A 38 kg battery rests on two bearers in a tracked carrier and must stay there over kerbs and on slopes. Two of these pieces hold it down, and come out with it through the hatch above.

Measured from the middle of the battery's underside:
- The battery is 400 mm across, 300 mm long and 265 mm high.
- M6 threads lie level with its underside, 215 mm to each side and 130 mm fore and aft of the middle.
- On top, a strip from 106 to 150 mm fore and aft of the middle is free of terminals and handles.
- A foam pad on top, 6 mm thick, should be squeezed to 4 mm.
- The hatch opening is 456 mm across.
- Jolts of 3 g lift the battery: 1.1 kN, shared by the two pieces.
- Dry, inside a closed hull. 120 a year.

The hatch sets the width: over its feet the strap measures 450 mm, which passes the 456 mm opening. It is a hat shape in one piece, with a foot and one screw at each end, so there is no buckle to work loose.

The legs stand 3 mm clear of the battery's sides, so it drops in easily but can't wander. The top's underside is at 269 mm, which squeezes the foam to 4 mm once the feet are screwed down.

A width of 30 mm fits the free strip. In 2 mm S235 the feet are the weak point: 280 N at 11 mm from leg to screw gives 3.1 N m at the screw, where the hole leaves 23.4 mm of the width: 197 MPa in 15.6 mm³, below the yield of 235 MPa.

It is laser-cut with two 6.6 mm holes, bent four times and zinc-plated.

The model, in CadQuery:

```python
"""Battery strap. Its origin lies level with the battery's underside, midway between the strap's two screws: 130 mm fore or aft of the battery's middle."""

import cadquery as cq

SIDES = (1, -1)  # left, right
CLEAR = {4: 4.5, 6: 6.6, 8: 9, 10: 11, 12: 13.5}  # clearance holes
WALL_BEND = 3
BATTERY = (400, 300, 265)
STRAP_W = 30
STRAP_T = 2
STRAP_FOOT = 22
STRAP_SCREW_X = 215
STRAP_GAP = 4

x, top = BATTERY[0] / 2 + WALL_BEND, BATTERY[2] + STRAP_GAP

# half the bent strip: along its underside to the foot's end, and back along its upper side
strap = (
    cq.Workplane("XZ")
    .moveTo(0, top)
    .lineTo(x - STRAP_T, top)
    .tangentArcPoint((STRAP_T, -STRAP_T))
    .lineTo(x, 2 * STRAP_T)
    .tangentArcPoint((2 * STRAP_T, -2 * STRAP_T))
    .lineTo(x + STRAP_FOOT, 0)
    .lineTo(x + STRAP_FOOT, STRAP_T)
    .lineTo(x + 2 * STRAP_T, STRAP_T)
    .tangentArcPoint((-STRAP_T, STRAP_T))
    .lineTo(x + STRAP_T, top - STRAP_T)
    .tangentArcPoint((-2 * STRAP_T, 2 * STRAP_T))
    .lineTo(0, top + STRAP_T)
    .close()
    .extrude(STRAP_W / 2, both=True)
    .mirror("YZ", union=True)
)

screws = (
    cq.Workplane("XY")
    .pushPoints([(side * STRAP_SCREW_X, 0) for side in SIDES])
    .circle(CLEAR[6] / 2)
    .extrude(STRAP_T)
)

result = strap.cut(screws)
```
